Three of these stand between the magnet and the fixed plate of a small brake and set its air gap, which must be 0.2 mm within 0.04 once a 3.8 mm armature and a 4.4 mm friction disc lie in the same space. An M2.5 screw passes through each at 23.6 mm from the axis and clamps it with about 1 kN; the disc, 42 mm across, spins inside the three, and a 52.1 mm bore surrounds them. The armature slides along their outsides and leans on them with up to 42 N in all. Yearly need: 90,000.

Length is what this part is for: 4.4 + 3.8 + 0.2 = 8.4 mm. Armature and disc use up some of the 0.04 mm, so the ends are ground parallel and to this length within 0.01 mm.

A plain tube is enough. The 2.6 mm bore fits closely round the screw, which keeps the spacer in place as a guide. At 4 mm outside it stands 0.6 mm clear of the spinning disc and 0.45 mm clear of the surrounding bore. Its ring of 7.3 mm² carries 1 kN at 138 MPa, which steel takes without shortening for good.

Free-cutting steel lets it be drilled and parted from bar quickly. Zinc plating keeps rust off the surface on which the armature slides. It goes on before the ends are ground, as 5 µm on each end would add 0.01 mm to the length.

CAD program (build123d, mm):

```python
"""Brake spacer."""

from build123d import *

REAR_BEARING_Z = 104.7  # the magnet body bears here and clamps the outer ring
BODY_L = 24
POLE_Z = REAR_BEARING_Z - BODY_L
BRAKE_GAP = 0.2  # within 0.04: spacers and armature are ground, and the lining is faced on its core
ARMATURE_T = 3.8
LINING = (35.2, 42, 4.4)  # bore, outside, over both faces: 1.3 N m at a friction of 0.19, 2 N m at 0.3
ARMATURE_Z = POLE_Z - BRAKE_GAP - ARMATURE_T
SPACER_Z = ARMATURE_Z - LINING[2]
SPACER = (2.6, 4, POLE_Z - SPACER_Z)  # bore, outside, length


def ring(bore, outside, length):
    with BuildPart() as part:
        with BuildSketch():
            Circle(outside / 2)
            Circle(bore / 2, mode=Mode.SUBTRACT)
        extrude(amount=length)
    return part.part


result = ring(*SPACER)
```
